Design one gear that serves twice, as both halves of a 1:1 right-angle drive in a small toy gearbox. Two are needed a year.

All distances run along the gear's axis from the point where the two shafts meet. Each gear sits on a 4.8 mm cross axle with arms 1.8 thick, and must turn with it without a screw. A stop face lies at 4.15 and a cover or guides at 7.5. Behind the cover's face there is a ring-shaped way, 9.3 outside and 6.9 inside, 2 deep. Behind the guides there is a groove 9.4 wide, whose floor is at 8.5. The nearest fixed part beside the gear is 6.8 from its axis.

Torque peaks at 0.026 N m when someone holds the output, and speed stays under 170 rpm. It runs indoors with a smear of silicone grease, in both directions.

Between stop and cover there is 3.35 mm, so the gear is short: nose at 4.2, back at 7.3. That gives 0.25 of end play in all.

Twelve teeth of module 1 put the pitch radius at 6. The outside is trimmed to 12.8, inside the 6.8 radius allowed. At the nose the root circle is about 3.1 in radius, which leaves 0.75 mm round the cross hole.

At the mean radius of 5.4 the peak force is 26 / 5.4 = 4.8 N. Tooth stress is about 4.8 / (3.3 × 0.9 × 0.3) = 5.4 MPa, low for nylon. Each tooth is thinned by 0.1 for backlash.

The cross hole grips the tips of the arms by 0.06, and its shape carries the torque. A slit 1.6 deep runs along two of the arms in the back. The collar, 8.8 by 7.4, clears the ring-shaped way by 0.25 on both sides. PA12 powder, printed with the axis upright, makes all teeth alike.

The model, in CadQuery:

```python
"""Bevel gear. Its apex is the origin; the teeth are those of the equivalent spur gear on the back cone."""

import math
import cadquery as cq

GRIP = 0.06  # interference of a printed cross hole on the tips of the arms; its shape carries the torque
FLANK_PLAY = 0.1  # of the arms in a cross hole
TUBE_D = 7  # the cover's tube, which the ring-shaped way trims to 6.9
AXLE_D = 4.8
ARM = 1.8
ARM_ROOT = 0.3
LEAD_IN = 0.3
MODULE = 1
PRESSURE = 20
THINNING = 0.1  # off each tooth, for backlash
WHEEL_TEETH = 40
SLIT_W = 0.8
PINION_TEETH = 8
BEVEL_TEETH = 12
BEVEL_D = 12.8
BEVEL_NOSE = 4.2  # this and the next three: from the point where the shafts meet
BEVEL_HEEL = 6.55
BEVEL_BACK = 7.3
BEVEL_COLLAR = 8.2
BEVEL_SLIT = (6.6, 1.6)  # long, deep
COLLAR_D = 8.8
COLLAR_BORE = TUBE_D + 0.4  # runs round the tube of the cover
STEP_UP = WHEEL_TEETH / PINION_TEETH
MIRROR_ANGLE = -34
WHEEL_ANGLE = 40.5 - (MIRROR_ANGLE + 45) / STEP_UP  # how one of the two axles is turned in the gearbox; here it only sets BEVEL_PHASE
BEVEL_PHASE = (45 - WHEEL_ANGLE) / 2  # teeth against the cross hole


def polar(radius, angle):
    return radius * math.cos(angle), radius * math.sin(angle)


def cross(diameter, arm, depth):
    return (
        cq.Workplane("XY")
        .rect(2 * diameter, arm)
        .extrude(depth)
        .union(cq.Workplane("XY").rect(arm, 2 * diameter).extrude(depth))
        .edges("|Z")
        .edges(cq.selectors.BoxSelector((-arm, -arm, -1), (arm, arm, depth + 1)))
        .fillet(ARM_ROOT)
        .intersect(cq.Workplane("XY").circle(diameter / 2).extrude(depth))
    )


def cross_hole(depth):
    """The room of a gripping cross hole from z = 0 up, with a lead-in on its four inner corners."""
    corner = ARM / math.sqrt(2)
    wide, narrow, height = corner + 2 * LEAD_IN, corner - LEAD_IN, 3 * LEAD_IN
    return (
        cross(AXLE_D - GRIP, ARM + FLANK_PLAY, depth)
        .union(cq.Workplane(obj=cq.Solid.makeCone(wide, narrow, height)))
        .union(cq.Workplane(obj=cq.Solid.makeCone(narrow, wide, height, pnt=cq.Vector(0, 0, depth - height))))
    )


def flank(teeth, shift, root, tip):
    """Radius and half angle of an involute tooth, from its base or root circle to its tip."""
    pressure = math.radians(PRESSURE)
    base = MODULE * teeth / 2 * math.cos(pressure)
    involute = lambda angle: math.tan(angle) - angle
    half = (math.pi / 2 + 2 * shift * math.tan(pressure) - THINNING / MODULE) / teeth + involute(pressure)
    start = max(base, root)
    radii = [start + (tip - start) * (step / 4) ** 1.5 for step in range(5)]
    return [(radius, half - involute(math.acos(min(base / radius, 1)))) for radius in radii]


def toothed(plane, teeth, points, root):
    """The outline of a ring of teeth on its root circle; points is one flank as radius and half angle."""
    step, foot = 2 * math.pi / teeth, points[0][1]
    ring = plane.moveTo(*polar(root, -foot))
    for middle in (step * tooth for tooth in range(teeth)):
        rising = [polar(radius, middle - angle) for radius, angle in points]
        falling = [polar(radius, middle + angle) for radius, angle in reversed(points)]
        ring = (
            ring.lineTo(*rising[0])  # radial below the base circle
            .spline(rising[1:], includeCurrent=True)
            .threePointArc(polar(points[-1][0], middle), falling[0])
            .spline(falling[1:], includeCurrent=True)
            .lineTo(*polar(root, middle + foot))
            .threePointArc(polar(root, middle + step / 2), polar(root, middle + step - foot))
        )
    return ring.close().val()


slant = math.cos(math.radians(45))
pitch_r = MODULE * BEVEL_TEETH / 2
back_r = pitch_r / slant
spread = lambda radius: radius * slant / (pitch_r - (radius - back_r) * slant)  # radius per mm from the apex
root = back_r - 1.25 * MODULE
points = flank(BEVEL_TEETH / slant, 0, root, back_r + MODULE)
sections = [
    toothed(
        cq.Workplane("XY", origin=(0, 0, z)).transformed(rotate=(0, 0, BEVEL_PHASE)),
        BEVEL_TEETH,
        [(z * spread(radius), angle / slant) for radius, angle in points],
        z * spread(root),
    )
    for z in (BEVEL_NOSE, BEVEL_HEEL)
]

blank = cq.Workplane("XY").circle(BEVEL_D / 2).extrude(BEVEL_BACK).rotate((0, 0, 0), (0, 0, 1), 15)
disc = (
    cq.Workplane("XY", origin=(0, 0, BEVEL_HEEL))
    .circle(BEVEL_D / 2)
    .extrude(BEVEL_BACK - BEVEL_HEEL)
    .rotate((0, 0, 0), (0, 0, 1), 15)
)
back = cq.Workplane("XY", origin=(0, 0, BEVEL_BACK))
collar = back.circle(COLLAR_D / 2).circle(COLLAR_BORE / 2).extrude(BEVEL_COLLAR - BEVEL_BACK)
# slit along two arms of the cross hole
slit = (
    cq.Workplane("XY", origin=(0, 0, BEVEL_BACK - BEVEL_SLIT[1]))
    .slot2D(BEVEL_SLIT[0], SLIT_W)
    .extrude(BEVEL_SLIT[1])
)

result = (
    cq.Workplane(obj=cq.Solid.makeLoft(sections, True))
    .intersect(blank)
    .union(disc)
    .union(collar)
    .cut(cross_hole(BEVEL_BACK - BEVEL_NOSE).translate((0, 0, BEVEL_NOSE)))
    .cut(slit)
)
```
